- Links two planetary stages in a robot joint: the first stage's carrier turns it, and it drives three planets.
- Datum: front face of its support bearing, rearwards positive.
- Bearing: bore 30, from 0 to 7. The sun must slide in by hand and be free to settle between its planets.
- Planets: 40 teeth, module 1, 20°, shift -0.4, centre distance 36, from 7.5 to 21.5; 2.1 kN at each mesh.
- First carrier: a hub 3.5 thick, from 21.9 to 25.4, joined for good. Its bore may take any form up to 34 across.
- The next sun's end face lies at 25.7.
- A 24 mm tube runs through at another speed.
- Peak torque 100 N·m, 441 rpm, grease. 400 a year.

A centre distance of 36 with 40-tooth planets gives 32 teeth, shifted +0.4. The shift puts the roots at 30.3, just above the journal of 29.97, so the hob runs out over it without a groove. Unshifted roots would lie at 29.5 and the hob would cut the journal.

The bore of 24.7 clears the tube by 0.35 a side and leaves 2.8 under the roots.

I let the same teeth drive the joint to the carrier. Over the last 3.5 they are turned down to 33.4 and serve as a pressed spline, so one hobbing pass makes both. With flanks 1.2 high, 100 N·m presses them at 6,200 / (32 × 3.5 × 1.2) = 46 MPa.

The part is turned from 16MnCr5, hobbed and case-hardened, and the journal is ground. Its hard rear end stops 0.3 from the next sun and can rub there without harm.

The model, in CadQuery:

```python
"""Second sun. Every _Z is a height from a plane 9 in front of the bearing; the solid's own origin is in the bearing's front face."""

import math
import cadquery as cq

EDGE = 0.3
LEAD = 0.5  # lead-in of seats and spigots


def around(diameter, angles):
    """Points on a circle about the axis."""
    return [(diameter / 2 * math.cos(math.radians(a)), diameter / 2 * math.sin(math.radians(a))) for a in angles]


def spaced(count, first=0):
    return [first + 360 / count * k for k in range(count)]


SUN_BEARING = (30, 42, 7)
MODULE, PRESSURE_ANGLE = 1, 20
SUN_TEETH = 32
SHIFT = 0.4  # plus on the suns, so that their roots clear the journals; minus on planets and ring
BACKLASH = 0.035  # off each gear's teeth: 8 arcmin at the output, and 12 with the play of the planets' bearings
SUN_TIP_D = MODULE * (SUN_TEETH + 2 + 2 * SHIFT)
SUN_BORE = 24.7
SECOND_Z, SECOND_FACE = 16.5, 14  # 2.1 kN a mesh at 100 N m on the sun: 430 MPa at a planet's root, 1210 on the sun's flank
SECOND_TOP = SECOND_Z + SECOND_FACE
CARRIER_Z, CARRIER_T = SECOND_TOP + 0.4, 3.5
CARRIER_TOP = CARRIER_Z + CARRIER_T
SUN_BEARING_Z = 9
SPLINE_TIP_D = 33.4
SECOND_TEETH_Z = SUN_BEARING_Z + SUN_BEARING[2]
SUN_JOURNAL_D = SUN_BEARING[0] - 0.03  # slides in by hand, and lets the sun settle between its planets
SECOND_SUN = [
    (SUN_BORE, SUN_BEARING_Z, EDGE), (SUN_JOURNAL_D, SUN_BEARING_Z, LEAD), (SUN_JOURNAL_D, SECOND_TEETH_Z),
    (SUN_TIP_D, SECOND_TEETH_Z, LEAD), (SUN_TIP_D, CARRIER_Z), (SPLINE_TIP_D, CARRIER_Z), (SPLINE_TIP_D, CARRIER_TOP, EDGE),
    (SUN_BORE, CARRIER_TOP, EDGE)]


def corners(profile):
    """A profile's corners as (radius, height), with its chamfers cut."""
    points, out = [cq.Vector(p[0] / 2, p[1]) for p in profile], []
    for k, corner in enumerate(profile):
        here, beside = points[k], (points[k - 1], points[(k + 1) % len(points)])
        out += [here + (p - here).normalized() * corner[2] for p in beside] if len(corner) > 2 else [here]
    return [(p.x, p.y) for p in out]


def foot(profile):
    return min(p[1] for p in profile)


def half_section(profile):
    return cq.Workplane("XZ").polyline([(r, z - foot(profile)) for r, z in corners(profile)]).close()


def level(z, profile):
    """The plane at height z in the piece that has this profile."""
    return cq.Workplane("XY", origin=(0, 0, z - foot(profile)))


def flank(teeth, shift, thinning, root_d, tip_d):
    """An involute flank from root to tip, as (radius, degrees from the tooth's middle)."""
    pressure = math.radians(PRESSURE_ANGLE)
    base = MODULE * teeth / 2 * math.cos(pressure)
    half = (math.pi / 2 + 2 * shift * math.tan(pressure) - thinning / MODULE) / teeth + math.tan(pressure) - pressure
    first, last = (math.sqrt(max((d / 2 / base) ** 2 - 1, 0)) for d in (root_d, tip_d))
    rolls = [first + (last - first) * k / 4 for k in range(5)]
    return [(base * math.hypot(1, t), math.degrees(half - t + math.atan(t))) for t in rolls]


def gear_outline(plane, teeth, shift, thinning, root_d, tip_d):
    """External teeth, drawn on the given workplane."""
    side = flank(teeth, shift, thinning, root_d, tip_d)
    root_angle = side[0][1]
    outline = plane.moveTo(*around(root_d, [-root_angle])[0])
    for middle in spaced(teeth):
        rising, falling = ([around(2 * r, [middle + way * a])[0] for r, a in side] for way in (-1, 1))
        tip = around(tip_d, [middle])[0]
        gap, following = around(root_d, [middle + 180 / teeth, middle + 360 / teeth - root_angle])
        outline = (
            outline.spline(rising[1:], includeCurrent=True)
            .threePointArc(tip, falling[-1])
            .spline(falling[-2::-1], includeCurrent=True)
            .threePointArc(gap, following)
        )
    return outline.close()


def hob_teeth(blank, teeth, shift, plane, length):
    """Cuts the tooth gaps into a turned blank."""
    gaps = gear_outline(
        plane.circle(MODULE * (teeth / 2 + 3)),
        teeth, shift, BACKLASH, MODULE * (teeth - 2.5 + 2 * shift), MODULE * (teeth + 2.2 + 2 * shift),
    ).extrude(length)
    return blank.cut(gaps)


sun = half_section(SECOND_SUN).revolve(360, (0, 0, 0), (0, 1, 0))
sun = hob_teeth(sun, SUN_TEETH, SHIFT, level(SECOND_TEETH_Z, SECOND_SUN), CARRIER_TOP - SECOND_TEETH_Z)

result = sun
```
